The griddle's grease cup hangs on the back of the firebox and must not come off when someone bumps it. Design what it hangs by: 20,000 a year.

Take the firebox's top rim and the outside of its back wall as datum. The rim is 1 mm sheet with a slot 103 long and 4 wide, parallel to the wall, its middle 11.5 mm in from the outside. The cup is thin drawn steel, 190 × 90 × 75 deep, with a flat 142 mm wide on the side that faces the wall; its brim is 22 mm below the rim. Above, a grease spout leaves 22.5 mm over the rim.

Full, the cup weighs 15 N, with its centre 46 mm from the wall. The user lifts it off by hand, often greasy and still warm.

The cup should lift off without tools yet stay on when knocked. A strip of 1 mm DC01 folded twice does that: one leaf welded to the cup, a top that rests on the rim, and a lip that drops into the slot.

The lip goes 18 mm below the rim's top. The spout leaves 21.5 mm above the hook, so the cup can still be raised far enough to free it, but a small knock can't do it.

At 100 mm wide the hook has 1.5 mm of play at each end of the slot, and the lip as much before and behind. The long leaf reaches 57 mm below the rim and overlaps the cup by 35 mm for the welds. It also steadies the cup: the tipping moment of 15 N × 46 mm needs only 690 / 57 = 12 N at the lip.

The hook is blanked, folded, and covered with heat-resisting paint together with the cup.

The part in CadQuery (millimetres):

```python
"""Cup hook, drawn where it hangs on the griddle.

z is up from the floor, and y points out of the firebox's back.
The rim's top is at z = 882 (BODY_TOP), the outside of the back wall at y = 259 (BODY_Y).
"""

import cadquery as cq

T = 1
BODY_Y = 259
BODY_TOP = 882
CUP_TOP = 860
HOOK_W, HOOK_Y, HOOK_LIP = 100, 247, 18

top = BODY_TOP + T

result = (
    cq.Workplane("YZ")
    .polyline([
        (BODY_Y + T, CUP_TOP - 35),
        (BODY_Y + T, top),
        (HOOK_Y, top),
        (HOOK_Y, BODY_TOP - HOOK_LIP),
        (HOOK_Y + T, BODY_TOP - HOOK_LIP),
        (HOOK_Y + T, BODY_TOP),
        (BODY_Y, BODY_TOP),
        (BODY_Y, CUP_TOP - 35),
    ])
    .close()
    .extrude(HOOK_W / 2, both=True)
    .edges("|X and >>Z[-2]").fillet(T)
    .edges("|X and >Z").fillet(2 * T)
)
```
